This is the inner ring of a truck wheel bearing, sliding onto a 70 g6 spindle. Distances run from the spindle's shoulder face, which is 100 mm across with an 8 mm root fillet.

Sixteen tapered rollers run on the ring. Their inner sides lie on a cone at 8.95° to the axis: 95.8 mm across at 8.0 mm (large ends), 88.1 mm at 32.8 mm. Roller axes lean 10.95°. Large ends are 21.5 mm across, spherical at 290 mm radius; corners are 1.2 mm. Flanks are crowned, falling away 0.06 mm at the ends, with 13 mm straight and 20.6 mm mean diameter.

The bearing takes up to 260 kN radially, shared by half the rollers. Worst load per roller is 68 kN on the flank and 4.7 kN endways toward the shoulder; stay below 4 GPa. The loose rollers can lift 0.7 mm and must not slide off the small end, yet that end must pass them at assembly, when they can tip out 2.3 mm. A ring with a 96 mm hole turns around the small end, 36.8 to 39.5 mm out; clear it by 1 mm. Yearly need: 100,000.

Rollers at 68 kN press much of their crowns flat and bear on about 20 mm, which gives about 3.8 GPa, so the ring is 100Cr6, hardened to 60 HRC.

A large rib, 105.4 mm across and 8 mm thick at its root, takes the end push at about 31 MPa of shear. Its face leans 9.2° from square, so the spherical ends touch 2 mm up, beyond their corners. The small rib is 92 mm across. It stands 2 mm above the raceway: more than the rollers' lift, less than their tip at assembly. It sits 0.3 mm clear of them and 2.1 mm from the turning ring.

An 11 mm blend, from 86.8 mm on the back face to 8.4 mm down the bore, clears the spindle's fillet. The ring is 37 mm wide.

The blank is hot forged. The track between the ribs is an undercut, so it is turned. A relief in each corner lets the grinding wheel run out; the one at the large rib lies under the roller's corner.

CAD program (FreeCAD, mm):

```python
"""Cone, the bearing's inner ring. Its back face, against the spindle's shoulder, is at z = 40; the small end points down, at z = 3."""

import FreeCAD as App
import Part
from FreeCAD import Vector
from math import asin, copysign, cos, degrees, radians, sin, tan

BORE = 70  # ISO 355 size 30314: slides on a spindle of 70 g6
WIDTH = 40
CUP_ANGLE = 12.95  # the outer ring's raceway to the axis, ISO 355
CUP_RACE_D = 125.24  # of that raceway at the outer ring's back face, z = 0, ISO 355
CHAMFER = 0.8  # edges at the small end
ROLLER_D = 21.5  # at the large end
ROLLER_LENGTH = 25
ROLLER_TAPER = 2  # a side
END_SPHERE_R = 290
CONE_WIDTH = 37
SPINDLE_R = 11  # the blend into the bore; it clears the spindle's root fillet
BLEND_D = 86.8  # where it meets the ground back face in an edge
LARGE_RIB_D = 105.4
RIB_CHAMFER = 0.3
RIB_LAND = 3.2  # height of the ground guiding face
RIB_LAYBACK = 30  # beyond it the rib falls away and lets grease in
RIB_CONTACT = 2  # height over the raceway where a roller's end bears
SMALL_RIB_D = 92  # stands higher than the loose rollers can lift
SMALL_RIB_GAP = 0.3
SMALL_RIB_R = 0.4
RELIEF_R = 0.5  # grinding relief at the small rib
UNDERCUT_R = 0.6  # in the corner of the large rib, wholly under the roller's corner radius, tangent to the guiding face
UNDERCUT_DEPTH = 0.2  # below the raceway
APEX_Z = -CUP_RACE_D / 2 / tan(radians(CUP_ANGLE))
LEAN = CUP_ANGLE - ROLLER_TAPER
CONE_ANGLE = LEAN - ROLLER_TAPER
LARGE_END = ROLLER_D / 2 / tan(radians(ROLLER_TAPER))  # from the apex
SMALL_END = LARGE_END - ROLLER_LENGTH
SPHERE_Z = ROLLER_LENGTH - (END_SPHERE_R**2 - ROLLER_D**2 / 4) ** 0.5  # its centre, on the roller's axis
RIB_ANGLE = LEAN - degrees(asin((ROLLER_D / 2 - RIB_CONTACT) / END_SPHERE_R))
CONE_FRONT_Z = WIDTH - CONE_WIDTH


def heading(angle):
    """Unit step in the half section (radius, height), leaning outward from the axis."""
    return Vector(sin(radians(angle)), 0, cos(radians(angle)))


def at_radius(point, angle, radius):
    return point + heading(angle) * ((radius - point.x) / heading(angle).x)


def meet(point, angle, other, other_angle):
    across = heading(other_angle + 90)
    return point + heading(angle) * ((other - point).dot(across) / heading(angle).dot(across))


def radius_arc(start, end, radius):
    """Short arc in the half section, bulging left of its travel, or right if the radius is negative."""
    half = (end - start) * 0.5
    sagitta = radius - copysign((radius**2 - half.Length**2) ** 0.5, radius)
    left = Vector(-half.z, 0, half.x) * (1 / half.Length)
    return Part.Arc(start, start + half + left * sagitta, end).toShape()


def rim(shape, radius, z):
    """Circular edges about the axis with this radius and height."""
    return [
        edge
        for edge in shape.Edges
        if isinstance(edge.Curve, Part.Circle)
        and abs(edge.Curve.Radius - radius) < 1e-5
        and edge.Curve.Center.distanceToPoint(Vector(0, 0, z)) < 1e-5
    ]


APEX = Vector(0, 0, APEX_Z)
RIB_POINT = APEX + heading(LEAN) * (SMALL_END + SPHERE_Z) + heading(RIB_ANGLE) * END_SPHERE_R
LARGE_ROOT = meet(APEX, CONE_ANGLE, RIB_POINT, RIB_ANGLE + 90)
LARGE_LAND = LARGE_ROOT + heading(RIB_ANGLE + 90) * RIB_LAND
LARGE_EDGE = at_radius(LARGE_LAND, 90 - RIB_LAYBACK, LARGE_RIB_D / 2)
SMALL_ROOT = meet(APEX, CONE_ANGLE, APEX + heading(LEAN) * (SMALL_END - SMALL_RIB_GAP), LEAN + 90)
SMALL_EDGE = at_radius(SMALL_ROOT, LEAN + 90, SMALL_RIB_D / 2)
SMALL_RELIEF = SMALL_ROOT + heading(LEAN) * RELIEF_R
RELIEF_FLOOR = SMALL_RELIEF + heading(CONE_ANGLE - 90) * RELIEF_R
RACE_START = SMALL_ROOT + heading(CONE_ANGLE) * (2 * RELIEF_R * cos(radians(LEAN - CONE_ANGLE)))
RACE_END = LARGE_ROOT - heading(CONE_ANGLE) * (UNDERCUT_R + (UNDERCUT_R**2 - (UNDERCUT_R - UNDERCUT_DEPTH) ** 2) ** 0.5)
LARGE_HEEL = LARGE_ROOT + heading(RIB_ANGLE + 90) * (UNDERCUT_R - UNDERCUT_DEPTH)
BLEND = [Vector(BLEND_D / 2, 0, WIDTH), Vector(BORE / 2, 0, WIDTH - (BLEND_D - BORE) / 2)]

bore_front = Vector(BORE / 2, 0, CONE_FRONT_Z)
rib_front, rib_back = Vector(SMALL_RIB_D / 2, 0, CONE_FRONT_Z), Vector(LARGE_RIB_D / 2, 0, WIDTH)
profile = Part.Wire([
    Part.makePolygon([BLEND[1], bore_front, rib_front, SMALL_EDGE, SMALL_ROOT]),
    Part.Arc(SMALL_ROOT, RELIEF_FLOOR, RACE_START).toShape(),
    Part.LineSegment(RACE_START, RACE_END).toShape(),
    radius_arc(RACE_END, LARGE_HEEL, UNDERCUT_R),
    Part.makePolygon([LARGE_HEEL, LARGE_LAND, LARGE_EDGE, rib_back, BLEND[0]]),
    radius_arc(BLEND[0], BLEND[1], -SPINDLE_R),
])
cone = Part.Face(profile).revolve(Vector(0, 0, 0), Vector(0, 0, 1), 360)
cone = cone.makeFillet(SMALL_RIB_R, rim(cone, SMALL_RIB_D / 2, SMALL_EDGE.z))
cone = cone.makeChamfer(CHAMFER, rim(cone, BORE / 2, CONE_FRONT_Z) + rim(cone, SMALL_RIB_D / 2, CONE_FRONT_Z))
cone = cone.makeChamfer(RIB_CHAMFER, rim(cone, LARGE_RIB_D / 2, WIDTH))

result = cone
Part.show(result)
```
